- Closes a shear's oil tank and carries the power unit; 60 a year.
- Positions (x, y) in mm: x from the machine's middle, y back from the cut line.
- Tank walls: outer faces at y 620 and 1190. Side plates 2900 apart close the ends.
- Pump set: 165 kg, on two rails 340 long, centred on x −385, at y 773 and 1027.
- Suction pipe with rubber collar, hole 100: (120, 900).
- Filler, G1 1/4: (−850, 1060).
- Return filter, hole 90, M8 at x ±63: (835, 965).
- Accumulator block, M10 at (±60, ±30): (655, 1000).
- Return tubes of 28: under that block, (865, 775) and (1145, 678).
- Valve manifold, over the last two tubes: its pad, 484 × 150, is welded to the lid at x 763 to 1247, y 645 to 795.
- Hatches 360 × 260: (−1150, 920), (385, 830), (1230, 980). Each has eight M8 screws, six at x 0 and ±160, y ±115, and two at x ±165.

One flat S235 plate, 2900 × 586 × 12 mm, does it all. It overlaps the tank's walls by 8 mm at front and rear, which gives a fillet weld its land.

The pump set decides the thickness first. If only the 340 mm strip under the rails carried 1.6 kN across the 554 mm tank, bending would be about 27 MPa. The 12 mm also gives an M8 screw one and a half diameters of thread, so hatches, filter and accumulator block screw straight into the lid. These threads open into the tank, so their screws need sealant.

Each hatch opening is 300 × 200 mm with 30 mm corners. That leaves a 30 mm border under the hatch for gasket and screws, and still admits an arm.

All openings are laser cut with the outline. The threads are tapped after welding, and the long edges are broken 0.4 mm for the hands that service the tank. An arm goes through the three hatch openings, and their rims would be sharp as cut, so they are broken 0.4 mm too, above and below, before the lid is welded in. This leaves 29.6 mm of the border flat under the gasket.

The part in FreeCAD (millimetres):

```python
"""Tank lid."""

import math

import FreeCAD as App
import Part
from FreeCAD import Vector

SIDES = (-1, 1)  # left, right


def row(count, pitch, middle=0):
    """Evenly spaced places about a middle."""
    return [middle + pitch * (k - (count - 1) / 2) for k in range(count)]


def ring(count, circle, start=0, centre=(0, 0)):
    """Evenly spaced places on a pitch circle."""
    turns = [math.radians(start + 360 * k / count) for k in range(count)]
    return [(centre[0] + circle / 2 * math.cos(t), centre[1] + circle / 2 * math.sin(t)) for t in turns]


def corners(a, b, centre=(0, 0)):
    """The four places at plus and minus a and b from a centre."""
    return [(centre[0] + i * a, centre[1] + j * b) for i in SIDES for j in SIDES]


OUTER = 1500
SIDE_T = 50
INNER = OUTER - SIDE_T
EDGE_BREAK = 0.4  # on cut edges that a hand meets, milled or dressed by hand before the coat
TANK_FRONT = 620
TANK_BACK = 1190
TANK_TOP = 1520
LID_T = 12
RETURN_D = 28
HATCHES, HATCH_L, HATCH_W, HATCH_OPENING = ((-1150, 920), (385, 830), (1230, 980)), 360, 260, (300, 200, 30)  # the middle one is beside the strainer
HATCH_SCREWS = [(x, y) for x in row(3, HATCH_L - 200) for y in row(2, HATCH_W - 30)] + [(x, 0) for x in row(2, HATCH_L - 30)]
FILLER = (-850, 1060)
RAIL_T = 20
MOTOR_AXIS = 160
MOTOR = Vector(-150, 900, TANK_TOP + RAIL_T + MOTOR_AXIS)  # middle of the flange face
BELL_L = 175
PUMP_PORT_AT = 95
SUCTION_X = MOTOR.x + BELL_L + PUMP_PORT_AT
SUCTION_D = 41.91
SUCTION_HOLE = 100
MANIFOLD_PAD_T = 20
GASKET_SET = 1.6
MANIFOLD = Vector(955, 720, TANK_TOP + MANIFOLD_PAD_T + GASKET_SET)  # the valve manifold's origin, on its underside; two return tubes are placed from it
MANIFOLD_W = 150
RELIEF_X = -90
SERVICE_LINE = (3, 45)
SIDE_PORT = 20
POPPETS = {"rake up": (190, SERVICE_LINE[0]), "rake down": (190, -42), "fill": (250, SERVICE_LINE[0])}
RETURNS = [(RELIEF_X, MANIFOLD_W / 2 - SIDE_PORT), POPPETS["rake down"]]
FILTER = (835, 965)
FILTER_HOLE = 90
FILTER_SCREWS = ring(2, 126)
BOTTLE = (655, 1000)
SAFETY_SCREWS = corners(60, 30)


def oblong(width, height, radius, centre):
    """A rectangular opening through the lid, with rounded corners."""
    block = Part.makeBox(width, height, LID_T, Vector(centre[0] - width / 2, centre[1] - height / 2, -LID_T))
    return block.makeFillet(radius, [e for e in block.Edges if e.BoundBox.ZLength > LID_T / 2])


def drill(places, diameter):
    """Holes through the lid; tapped ones are plain at the thread's diameter."""
    return [Part.makeCylinder(diameter / 2, LID_T, Vector(x, y, -LID_T)) for x, y in places]


LID_YS = (TANK_FRONT - 8, TANK_BACK + 8)
RETURN_PLACES = [(MANIFOLD.x + x, MANIFOLD.y + y) for x, y in RETURNS] + [BOTTLE]

lid = Part.makeBox(2 * INNER, LID_YS[1] - LID_YS[0], LID_T, Vector(-INNER, LID_YS[0], -LID_T))
lid = lid.cut([oblong(*HATCH_OPENING, place) for place in HATCHES])
# the long edges and the hatch openings' rims, above and below; the short ends are welded to the side plates
lid = lid.makeChamfer(EDGE_BREAK, [e for e in lid.Edges if e.BoundBox.ZLength < LID_T / 2 and e.BoundBox.YLength < HATCH_OPENING[1]])

cuts = []
for x, y in HATCHES:
    cuts += drill([(x + dx, y + dy) for dx, dy in HATCH_SCREWS], 8)
cuts += drill([(SUCTION_X, MOTOR.y)], SUCTION_HOLE)
cuts += drill([FILLER], SUCTION_D)
cuts += drill(RETURN_PLACES, RETURN_D)
cuts += drill([FILTER], FILTER_HOLE)
cuts += drill([(FILTER[0] + x, FILTER[1] + y) for x, y in FILTER_SCREWS], 8)
cuts += drill([(BOTTLE[0] + x, BOTTLE[1] + y) for x, y in SAFETY_SCREWS], 10)

result = lid.cut(cuts)
Part.show(result)
```
